A plastic lawn robot wheel has to be joined to a gearmotor shaft, and must come off again for repair. Measured from the inner face of the wheel's hub, the hub's 12 mm bore runs 24 mm outboard, the 6 mm shaft ends 6.5 mm outboard, and the gearbox bearing's still face lies 6.5 mm inboard; the shaft has a flat 0.5 mm deep over its last 12 mm. The joint passes 1.77 N m at its peak and 12 N across the shaft, an M6 screw with a 16 mm head closes the wheel's outer end, and two joints are made a year for outdoor use.

The piece is round apart from one cross hole, so it is turned from aluminium bar and painted where it shows.

A 22 mm collar, 6 mm long, forms the shoulder for the hub and leaves 0.5 mm to the gearbox bearing. Half a millimetre more and it would rub. The collar also holds an M3 set screw, 3 mm inboard of the hub's face, where it lands on the shaft's flat.

The body is knurled to 12.08 mm for a press fit in the 12 mm bore. The peak torque is 1.77 / 0.006 = 295 N at its surface, only 0.33 MPa over the whole body. At 23.5 mm it ends 0.5 mm short of the hub, so the M6 screw's head clamps the wheel against the collar instead of bottoming on metal.

The shaft's bore is 13.5 mm deep from the collar's end, 1 mm more than the shaft enters.

CAD program (CadQuery, mm):

```python
"""Wheel adapter. z = 0 is the shoulder that the wheel is pressed against; the body is knurled."""

from math import radians, tan
import cadquery as cq

ADAPTER_D, ADAPTER_L, ADAPTER_TIGHT = 12, 23.5, 0.08
COLLAR_D, COLLAR_L = 22, 6
SHAFT_D = 6
SHAFT_BORE_L = 13.5
HUB_THREAD_L = 11.5  # M6
LEAD_IN = 0.5

PITCHES = {2.5: 0.45, 3: 0.5, 4: 0.7, 5: 0.8, 6: 1}  # metric coarse


def turned(*points):
    """A half section of (radius, z) points, revolved about z."""
    return cq.Workplane("XZ").polyline(points).close().revolve(360, (0, 0, 0), (0, 1, 0))


body_r = (ADAPTER_D + ADAPTER_TIGHT) / 2
adapter = turned((0, -COLLAR_L), (COLLAR_D / 2 - LEAD_IN, -COLLAR_L), (COLLAR_D / 2, LEAD_IN - COLLAR_L), (COLLAR_D / 2, 0), (body_r, 0),
                 (body_r, ADAPTER_L - LEAD_IN), (body_r - LEAD_IN, ADAPTER_L), (0, ADAPTER_L))
adapter = adapter.faces(">Z").workplane().cboreHole(6 - PITCHES[6], 6, HUB_THREAD_L)

# shaft bore, with a 118 degree drill point
shaft_r = SHAFT_D / 2
drill_r = (SHAFT_D - 0.2) / 2
bore_top = SHAFT_BORE_L - COLLAR_L
shaft_bore = turned((0, -COLLAR_L), (shaft_r + LEAD_IN, -COLLAR_L), (shaft_r, LEAD_IN - COLLAR_L), (shaft_r, bore_top),
                    (drill_r, bore_top), (drill_r, bore_top + 1), (0, bore_top + 1 + drill_r / tan(radians(59))))
adapter = adapter.cut(shaft_bore)

set_screw = cq.Workplane("YZ", origin=(0, 0, -COLLAR_L / 2)).circle(1.5).extrude(COLLAR_D)  # M3 set screw
adapter = adapter.cut(set_screw)

result = adapter
```
